On the front wheel arm of a tracked robot a tension spring has to be hooked well to the side of the arm, in a plane 36 mm from its inner face. The arm is 6 mm steel with a 10.2 mm hole for this part, and the hull's wall stands 52.5 mm from the same face. On the other side, the arm swings 2 mm clear of a fixed side plate. The spring's eye is 19 mm inside and made of 5 mm wire; it is slipped on from the free end, pulls up to 750 N square to the part, and turns on it a little as the arm swings through 18.5°, in mud. We build 120 a year.

The long overhang decides this part: 750 N at 36 mm is 27 N m at the arm. A body 14 mm across bears that with 100 MPa. The 10 mm spigot in the arm would see 275 MPa if it had to carry the bending alone, without help from the shoulder. Mild steel at 235 would yield there, so I turn the pin from S355.

The body is 42 mm long, which leaves 10.5 mm to the hull's wall. Near its end a groove 6 mm wide and 11 mm across keeps the 5 mm wire in its plane. The 3 mm land beyond it stops the hook from walking off, yet at 14 mm across it passes easily through the 19 mm eye.

The spigot goes through the full 6 mm of the arm and ends flush, clear of the side plate. A weld in the 0.5 mm chamfer at its end would be too thin: with the shoulder's edge as fulcrum it would see 3.9 kN on 16 mm², or 245 MPa, at each full stroke. So the pin is welded all round its body, against the arm's inner face: a 3 mm fillet, 2.1 mm in the throat, bears the 27 N m with 84 MPa. Chamfers of 0.5 mm ease the way into the arm and the fitting of the spring.

CAD program (build123d, mm):

```python
"""Front spring pin."""

import math
from build123d import *

UP = (Align.CENTER, Align.CENTER, Align.MIN)
DOWN = (Align.CENTER, Align.CENTER, Align.MAX)
EDGE = 0.5
HULL_W = 400
WALL_X = HULL_W / 2
TRACK_W, TRACK_GAP = 87, 16
TRACK_X = WALL_X + TRACK_GAP + TRACK_W / 2
BELT_T = 10
CLEAT_H = 7
WHEEL_D = 76
WHEEL_PITCH, AXLE_Z = 118, BELT_T + CLEAT_H + WHEEL_D / 2
APPROACH = (372, 110)
ROAD_WHEELS = [(-277 + k * WHEEL_PITCH, AXLE_Z) for k in range(5)] + [(300, 60)]
ARM_T = 6
ARM_GAP = 2
ARM_X = TRACK_X - ARM_GAP / 2 - ARM_T
POST_NECK = 13
ARM_RUN = 46
ARM_DROP = 75
PIVOTS = [(y + ARM_RUN, z + ARM_DROP) for y, z in ROAD_WHEELS[:5]]
ANCHOR_OFF = (29, 36)
ANCHORS = [(PIVOTS[0][0] + ANCHOR_OFF[0] + k * WHEEL_PITCH, PIVOTS[0][1] + ANCHOR_OFF[1]) for k in range(-1, 5)]  # the first is a stud on the hull's wall
LEVER = 37
LEVER_ANGLE = 110
PIN_D, PIN_NECK, PIN_SPIGOT, HOOK_GROOVE, HOOK_LAND = 14, 11, 10, 6, 3
ARM_SPRING = {"x": 233, "wire": 5.5, "outer": 36, "coils": 8, "free": 90.5}  # 41 N/mm: 105 to 385 N at the wheel; the payload takes a third of its 25 mm
FRONT_SPRING = {"x": 216.5, "wire": 5, "outer": 29, "coils": 13.5, "free": 108.5}  # 34 N/mm: 150 to 415 N at the wheel, which the track's tension doesn't lift
FRONT_LEVER = 48
FRONT_LEVER_ANGLE = 133


def polar(r, angle, centre=(0, 0)):
    return centre[0] + r * math.cos(math.radians(angle)), centre[1] + r * math.sin(math.radians(angle))


def bearing_of(a, b):
    """Distance and direction from a to b."""
    return math.dist(a, b), math.degrees(math.atan2(b[1] - a[1], b[0] - a[0]))


def rims(part, *where):
    """The circular edges about Z with these (diameter, z)."""
    return [e for e in part.edges().filter_by(GeomType.CIRCLE) if any(abs(e.radius - d / 2) < 1e-3 and (e.arc_center - Vector(0, 0, z)).length < 1e-3 for d, z in where)]


def groove(d, floor, z, width):
    """What a groove takes out of diameter d, from z up."""
    with BuildPart() as ring:
        with BuildSketch(Plane.XY.offset(z)):
            Circle(d / 2 + 1)
            Circle(floor / 2, mode=Mode.SUBTRACT)
        extrude(amount=width)
    return ring.part


SPRING_PINS = [polar(LEVER, LEVER_ANGLE, p) for p in PIVOTS] + [polar(FRONT_LEVER, FRONT_LEVER_ANGLE, APPROACH)]


def hook_z(spring, face=WALL_X):
    """Where the groove for a spring's hook begins, from this face."""
    return spring["x"] - face - HOOK_GROOVE / 2


def pin_length(spring):
    return HOOK_LAND - hook_z(spring, ARM_X)


ARM_SPRINGS = list(zip([ARM_SPRING] * 5 + [FRONT_SPRING], ANCHORS[:5] + PIVOTS[4:], SPRING_PINS))  # each with its post and its pin


def hooks(k):
    """Where the wire of spring k passes behind its post and its pin."""
    spring, anchor, pin = ARM_SPRINGS[k]
    way = bearing_of(anchor, pin)[1]
    return polar(-(POST_NECK + spring["wire"]) / 2, way, anchor), polar((PIN_NECK + spring["wire"]) / 2, way, pin)


ARM_SPRING["fitted"], FRONT_SPRING["fitted"] = math.dist(*hooks(0)), math.dist(*hooks(5))
spring = FRONT_SPRING

hook = groove(PIN_D, PIN_NECK, hook_z(spring, ARM_X), HOOK_GROOVE)
with BuildPart() as pin:
    Cylinder(PIN_D / 2, pin_length(spring), align=DOWN)
    Cylinder(PIN_SPIGOT / 2, ARM_T, align=UP)
    chamfer(rims(pin, (PIN_D, -pin_length(spring)), (PIN_SPIGOT, ARM_T)), EDGE)
    add(hook, mode=Mode.SUBTRACT)

result = pin.part
```
